A sweeper's dust filter slides out rearward from a folded steel hood, 640 mm wide and 287 mm high inside, that stands on a flat shelf; this part forms the rim of the hood's rear opening, against which a lid seals. Heights are from the shelf: the filter's body is 560 mm wide, its rim at the bottom is 604 mm wide and rises to 11 mm while it slides, and a shaker on top reaches 246 mm. The lid has four M5 screws, 303 mm to each side of the middle, at 60 and 230 mm. Fan suction is the only load, and 150 a year are needed.

The rim must be wide enough to seal on, yet let a filter through that is broader at its foot than at its body. That rules out a closed frame. I cut an upside-down U from 3 mm S235 and weld it into the hood's end.

Its legs are 34 mm wide and stop 13 mm above the shelf, so the filter's rim passes beneath them with 2 mm to spare. The opening is 572 mm wide, 6 mm more than the filter's body on each side. Its head is at 254 mm, 8 mm above the shaker.

The lid's screws fall in the middle of the legs. A 3 mm plate holds less than four turns of M5, so the four holes are 7 mm, for rivet nuts.

The model, in OpenSCAD:

```openscad
// Hood frame.

$fn = 96;

NUT_HOLE_M5 = 7;
FILTER = [370, 560, 186];
FILTER_SEAL = [20, 6];
FILTER_PLAY = 2;
FILTER_RIM = [22, 5];
LID_SCREWS = [for (side = [-1, 1], z = [60, 230]) [side * 303, z]];
HOOD = [440, 640, 290];
HOOD_T = 3;

GUIDE_Z = FILTER_SEAL[1] + FILTER_RIM[1] + FILTER_PLAY;
t = HOOD_T;
hole = NUT_HOLE_M5;
foot = GUIDE_Z;

half = HOOD[1] / 2;
under = HOOD[2] - HOOD_T;
jamb = FILTER[1] / 2 + 6;
head = FILTER[2] + 68;
eps = 0.1;

// A rectangle about the y axis with its two upper corners rounded.
module arch(half_width, bottom, top, r) {
    hull() {
        translate([-half_width, bottom])
            square([2 * half_width, top - r - bottom]);
        for (side = [-1, 1])
            translate([side * (half_width - r), top - r])
                circle(r);
    }
}

rotate([90, 0, 90])
    linear_extrude(t)
        difference() {
            arch(half, foot, under, HOOD_T + 0.5);
            arch(jamb, foot - eps, head, 6);
            for (spot = LID_SCREWS)
                translate(spot)
                    circle(d = hole);
        }
```
